Camera and battery cage drop into identical quick-release receivers on a drone, and this is the receiver's body. It accepts a plate nominally 70 mm long, 43.8 mm wide and 10 mm high, whose ends lean inward 30 degrees from the vertical. With that plate's centre as datum and x aft, a lever turns on an M6 screw at x = -45. The lever's cone presses the plate's front end, so the body must hold the rear one. The lever's 7 mm post hangs below bed level, 26 mm from the pivot, and swings 157 degrees, from 112 to 269 degrees measured from aft. A sprung catch in the plate, 5 mm wide at x = -14, pushes its nose 1.8 mm past a 44 mm wide channel, from 1.5 to 3 mm above the bed. It does so on the +y side, where its arm crosses over the wall, 6.4 mm above the bed, to a button outside. Two M4 screws enter from below at x = ±8 through a 3 mm plate, and a thin key must pass at x and y = ±15.25. The hung cage pulls with about 75 N. Build 120 a year, for outdoor use.

The grip depends on an undercut lip and a flat bed, so I mill the body from 6061 and anodise it. The bed is 9 mm thick. M4 x 10 screws get 7 mm of thread in it and end below its surface.

At the rear, a lip 18 mm wide leans over the plate's bevel for the first 4 mm of height. Pockets on both sides of it let the dovetail cutter in. The side walls are 5 mm thick and leave a 44 mm channel, 0.1 mm clear on each side. Their edges have 1 mm chamfers that guide the plate in.

The catch's nose needs a roof over it. A pocket cut from below goes 3.7 mm into one wall and leaves 1.3 mm of metal above the nose, thinning to 0.3 mm at the wall's chamfered edge. The front tapers to a nose, so that the lever's post can swing round and then stops against it. Four 3.2 mm holes pass the key, and shallow pockets in the bed save a little weight.

CAD program (CadQuery, mm):

```python
"""Clamp body. x and y run from the plate's centre; z = 0 is the body's underside, 9 mm below the bed."""

from math import radians, tan
import cadquery as cq

M3_CLEAR = 3.2
PLAY = 0.2  # clearance for the catch's nose
STACK = 30.5  # flight controller pattern
CLAMP_SCREW = 8
CLAMP_NOSE, CLAMP_SHOULDER, CLAMP_REAR, CLAMP_W = -54, -41, 46, 54
CLAMP_BED, CLAMP_SIDE_H, CLAMP_REAR_H, CLAMP_CHANNEL = 9, 13.5, 17.5, 44
CLAMP_SIDE_START, CLAMP_STEP, CLAMP_BACK, LIP_W, LIP_H, RELIEF_START, RELIEF_FLOOR = -33, 12, 43, 18, 5.5, 22.5, 4
CLAMP_POCKETS, POCKET_L, POCKET_W, POCKET_Y, POCKET_DEEP = (-17, 9), 22, 10, 12, 1.5
LEAD_IN, TIP_PAST = 1, 0.5  # chamfers that guide the wedge plate in; how far a pointed cutter's tip passes the edge
WEDGE_L = 70
BEVEL = 30
GRIP_H = 4
LEVER_X = -45
PIVOT_THREAD = 6
CATCH_X = -14
CATCH_T = 5
CATCH_BITE = 1.8
CATCH_FLOOR = 1.5
CATCH_NOSE_H = 1.5
CUTTER_R = 1.7  # inside corners round the catch
OVERHANG = GRIP_H * tan(radians(BEVEL))


def four(x, y):
    return [(sx * x, sy * y) for sx in (-1, 1) for sy in (-1, 1)]


STACK_SCREWS = four(STACK / 2, STACK / 2)
CLAMP_SCREWS = [(-CLAMP_SCREW, 0), (CLAMP_SCREW, 0)]
WALL_CHAMFERS = [(end, s * y, top - LEAD_IN - TIP_PAST) for s in (-1, 1) for y in (CLAMP_CHANNEL / 2 - TIP_PAST, CLAMP_W / 2 + TIP_PAST)
                 for end, top in ((CLAMP_STEP - 2 * LEAD_IN, CLAMP_SIDE_H), (WEDGE_L / 2, CLAMP_REAR_H))]
CLAMP_RAMPS = ((CLAMP_SIDE_START, CLAMP_BED, CLAMP_SIDE_H), (CLAMP_STEP, CLAMP_SIDE_H, CLAMP_REAR_H))  # x, from and to which height the walls rise at 45 degrees
KEEPER_H = CLAMP_BED + CATCH_FLOOR + CATCH_NOSE_H + PLAY


def rounded_rects(centres, length, width, radius):
    """Equal rectangles with rounded corners."""
    return cq.Sketch().push(centres).rect(length, width).reset().vertices().fillet(radius).reset()


def clamp_blank():
    """The clamp body before its ramps and chamfers."""
    half, lip_top, lip = CLAMP_W / 2, CLAMP_BED + LIP_H, WEDGE_L / 2 - OVERHANG
    clamp = (
        cq.Workplane("XY")
        .polyline([(CLAMP_NOSE, 0), (CLAMP_SHOULDER, -half), (CLAMP_REAR, -half), (CLAMP_REAR, half), (CLAMP_SHOULDER, half)])
        .close()
        .extrude(CLAMP_REAR_H)
        .edges("|Z and <X").fillet(10)
        .edges("|Z and (<Y or >Y)").fillet(3)
    )
    for end, height, _ in CLAMP_RAMPS:
        clamp = clamp.cut(
            cq.Workplane("XY", origin=(end - CLAMP_REAR, 0, height))
            .box(2 * CLAMP_REAR, 2 * CLAMP_W, CLAMP_REAR_H, centered=(True, True, False))
        )
    channel = (
        cq.Workplane("XY", origin=(0, 0, lip_top))
        .placeSketch(rounded_rects([(CLAMP_BACK - 1.5 * CLAMP_REAR, 0)], 3 * CLAMP_REAR, CLAMP_CHANNEL, 3))
        .extrude(CLAMP_REAR_H)
    )
    # the bed, and the lip that overhangs the wedge plate's rear bevel
    bed = (
        cq.Workplane("XZ")
        .polyline([(CLAMP_NOSE, CLAMP_BED), (WEDGE_L / 2, CLAMP_BED), (lip, CLAMP_BED + GRIP_H), (lip, lip_top), (CLAMP_NOSE, lip_top)])
        .close()
        .extrude(CLAMP_CHANNEL / 2, both=True)
    )
    # pockets from which the dovetail cutter enters
    relief_centres = [((RELIEF_START + CLAMP_BACK) / 2, s * (LIP_W + CLAMP_CHANNEL) / 4) for s in (-1, 1)]
    relief = (
        cq.Workplane("XY", origin=(0, 0, RELIEF_FLOOR))
        .placeSketch(rounded_rects(relief_centres, CLAMP_BACK - RELIEF_START, (CLAMP_CHANNEL - LIP_W) / 2, 3))
        .extrude(CLAMP_REAR_H)
    )
    pocket_centres = [(x, s * POCKET_Y) for x in CLAMP_POCKETS for s in (-1, 1)]
    pockets = (
        cq.Workplane("XY", origin=(0, 0, CLAMP_BED))
        .placeSketch(rounded_rects(pocket_centres, POCKET_L, POCKET_W, 2.6))
        .extrude(-POCKET_DEEP)
    )
    return (
        clamp.cut(channel).cut(bed).cut(relief).cut(pockets)
        .pushPoints(CLAMP_SCREWS).circle(4 / 2).cutBlind(CLAMP_REAR_H)  # M4
        .pushPoints([(LEVER_X, 0)]).circle(PIVOT_THREAD / 2).cutBlind(CLAMP_REAR_H)  # M6
        .pushPoints(STACK_SCREWS).circle(M3_CLEAR / 2).cutBlind(CLAMP_REAR_H)  # a key reaches the stack screws through the cage clamp
    )


def keeper_sketch():
    """The pocket, cut from below, in which the safety catch's nose lies under the side wall."""
    width = CATCH_BITE + PLAY + 2 * CUTTER_R
    return rounded_rects([(CATCH_X, CLAMP_CHANNEL / 2 - CUTTER_R + width / 2)], CATCH_T + 3 * PLAY, width, CUTTER_R)


blank, keeper, vee = clamp_blank(), keeper_sketch(), LEAD_IN + TIP_PAST + PLAY
clamp = (
    blank.edges("|Y")
    .filter(lambda e: abs(e.Center().z - CLAMP_BED - LIP_H) < 0.01 and e.Center().x < WEDGE_L / 2)
    .chamfer(LEAD_IN)
)
for x, low, high in CLAMP_RAMPS:
    clamp = clamp.cut(
        cq.Workplane("XZ")
        .polyline([(x, low), (x + high - low, high), (x, high)])
        .close()
        .extrude(CLAMP_W / 2, both=True)
    )
for end, y, z in WALL_CHAMFERS:
    clamp = clamp.cut(
        cq.Workplane("YZ", origin=(end, 0, 0))
        .polyline([(y, z), (y + vee, z + vee), (y - vee, z + vee)])
        .close()
        .extrude(CLAMP_SIDE_START - end)
    )
    # where the cutter runs out
    clamp = clamp.cut(cq.Solid.makeCone(0, vee, vee, cq.Vector(end, y, z), cq.Vector(0, 0, 1)))
clamp = clamp.cut(cq.Workplane("XY").placeSketch(keeper).extrude(KEEPER_H))

result = clamp
```
